The law wants the tank's rating on it for life, so we need a plate that can't be peeled off or knocked off.

It sits at the front of an upright steel cylinder of 225 mm outside radius. Measured from the floor, a gauge ends at 1,190 mm and a raised weld begins at 1,388 mm; stay between them and leave at least 5 mm to the weld. The text field is 70 x 30 mm. The plate is fixed before the tank is blasted and powder coated, and its edges must lie close to the cylinder, since no paint gets behind them. Expect to make 3,000 a year.

To last as long as the tank, the plate is welded on, so it is S235, which welds readily to the P265GH wall behind it. At 2 mm it is thick enough to take a bead on its edge.

A flat plate 88 mm wide would touch only along its middle and stand 4.3 mm off the cylinder at the sides. It is therefore rolled to a 225 mm inner radius and lies close, which the weld needs as well.

The outline is a shield, 60 mm high, with a 30 mm base and an arched top. Its upright sides are 22 mm long and give each bead a straight edge. The 70 x 30 mm text field fits inside the outline. Laser cutting makes this shape without a die. The height also suits the space: with its lower edge at 1,319 mm, the top stays 9 mm below the weld.

Blasting and powder would hide print or a shallow mark. A dot-peen marker therefore stamps the rating 0.3 mm deep in the text field while the plate is still flat, so that it still reads under about 0.1 mm of powder. At that depth the marker's 90° point leaves lines 0.6 mm wide, too wide for the powder to close. It needs no die and can give each tank its own serial number. Since the text differs from tank to tank, the model leaves it out.

The model, in CadQuery:

```python
"""Data plate. Rolled to the shell: its back touches z = 0 along the y axis.

y points up from the plate's lower edge, 1,319 mm above the floor; z points out from the tank.
"""

import cadquery as cq

RADIUS = 225
PLATE_T = 2
PLATE_WIDTH = 88
PLATE_HEIGHT = 60
PLATE_BASE = 30
PLATE_SIDE = (26, 48)


def make_plate_outline(half=PLATE_WIDTH / 2):
    low, high = PLATE_SIDE
    return (
        cq.Workplane("XY")
        .moveTo(-half, high)
        .lineTo(-half, low)
        .lineTo(-PLATE_BASE / 2, 0)
        .lineTo(PLATE_BASE / 2, 0)
        .lineTo(half, low)
        .lineTo(half, high)
        .threePointArc((0, PLATE_HEIGHT), (-half, high))
        .close()
    )


# The rating is dot-peened 0.3 mm deep in the flat plate, before rolling; its text differs from tank to tank and isn't drawn
plate = (
    cq.Workplane("XZ")
    .center(0, -RADIUS)
    .circle(RADIUS + PLATE_T)
    .circle(RADIUS)
    .extrude(-2 * PLATE_HEIGHT)
    .intersect(make_plate_outline().extrude(PLATE_HEIGHT, both=True))
)

result = plate
```
